In the oil-filled gearbox of a portable magnetic drill, this is the large wheel of a sliding pair; it gives the low range at up to 440 rpm and runs free at up to 1,480 in the high one, both ways. It meshes at a centre distance of 38.125 mm with a pinion of 15 teeth, module 1.25, profile shift +0.6 and 12 mm width, and sits on the hub of the pair's smaller gear, ground to 30.05 mm, 12 mm long up to a shoulder, with a parallel key 4 x 4 x 10; its upper face is one side of the shifting fork's groove. At a jammed cutter it carries 150 N m x 15/37 = 61 N m, and at standstill the pair is lifted 17 mm, where the high range starts to engage after 12.5 mm and the low one must be free by then. Production is 2,000 a year.

The centre distance leaves 2 x 38.125 / 1.25 - 15 = 46 teeth, with a profile shift of -0.6 against the pinion's +0.6. At the jam the teeth carry 61 N m / 28.75 mm = 2.1 kN, and they are also knocked at each gear change. I therefore hob them in 16MnCr5 and case-harden them: a hard skin over a tough core.

The width is 12 mm, the pinion's own. The wheel is then free after 12 mm of lift, half a millimetre before the other range engages. A wheel 14 mm wide, reaching further down, would have both ranges in mesh at once and lock the gearbox.

Both ends of the teeth are chamfered by 0.8 mm, so that they find the pinion's gaps as they slide in.

The bore is ground to 30.0 mm, 0.05 less than the hub, and the wheel is pressed on warm over its key. Small chamfers lead it on. The sides are plain, and the upper one guides the fork.

The part in CadQuery (millimetres):

```python
"""Range wheel."""

import math
import cadquery as cq

KEYWAY_CORNER = 0.5
BACKLASH = 0.06  # off each tooth
MODULE, COUNT, SHIFT = 1.25, 46, -0.6
B_W = 12
B_HUB = 30
B_WHEEL_KEY = (4, 4, 10)
KEY_DEPTH = 1.8  # in the hub
MESH_LEAD = 0.8
BORE_LEAD = 0.2


def turned(*profile):
    """A closed profile of (diameter, z), turned about z."""
    points = [(d / 2, z) for d, z in profile]
    return cq.Workplane("XZ").polyline(points).close().revolve(360, (0, 0, 0), (0, 1, 0))


def tip_d(module, count, shift):
    return module * (count + 2 + 2 * shift)


def tooth_section(module, count, shift, backlash):
    """Hobbed involute teeth of 20 degrees, one of them on +x."""
    pressure, pitch = math.radians(20), module * count / 2
    slope = math.tan(pressure)
    base, root, tip = pitch * math.cos(pressure), pitch - (1.25 - shift) * module, tip_d(module, count, shift) / 2
    half = (math.pi / 2 + 2 * shift * slope) / count - backlash / 2 / pitch
    foot, run_out = half + (pitch - root) * slope / pitch, (pitch - root) / slope
    form = math.hypot(root, run_out)
    flank = [(math.hypot(root, t), foot + t / pitch - math.atan(t / root)) for t in (0, 0.35 * run_out, 0.7 * run_out)]
    for r in (form + (tip - form) * k / 4 for k in range(5)):
        roll = math.acos(base / r)
        flank.append((r, half + slope - pressure - math.tan(roll) + roll))
    step = 2 * math.pi / count

    def polar(r, angle):
        return (r * math.cos(angle), r * math.sin(angle))

    rim = cq.Workplane("XY").moveTo(*polar(root, -foot))
    for middle in (k * step for k in range(count)):
        rising, falling = ([polar(r, middle + side * a) for r, a in flank] for side in (-1, 1))
        rim = (
            rim.spline(rising[1:], includeCurrent=True)
            .threePointArc(polar(tip, middle), falling[-1])
            .spline(falling[-2::-1], includeCurrent=True)
            .threePointArc(polar(root, middle + step / 2), polar(root, middle + step - foot))
        )
    return rim.close()


gear = tooth_section(MODULE, COUNT, SHIFT, BACKLASH).extrude(B_W)

# The teeth slide into mesh, so their tips are chamfered at both ends
tip = tip_d(MODULE, COUNT, SHIFT)
for side, inward in ((0, 1), (B_W, -1)):
    gear = gear.cut(turned((tip - 2 * MESH_LEAD, side), (tip + 2, side), (tip + 2, side + inward * (MESH_LEAD + 1))))

bore = turned(
    (0, 0),
    (B_HUB + 2 * BORE_LEAD, 0),
    (B_HUB, BORE_LEAD),
    (B_HUB, B_W - BORE_LEAD),
    (B_HUB + 2 * BORE_LEAD, B_W),
    (0, B_W),
)

# DIN 6885, in a hub
keyway = (
    cq.Workplane("XY")
    .box(B_HUB / 2 + KEY_DEPTH, B_WHEEL_KEY[0], B_W, centered=(False, True, False))
    .edges("|Z and >X")
    .fillet(KEYWAY_CORNER)
)

result = gear.cut(bore).cut(keyway)
```
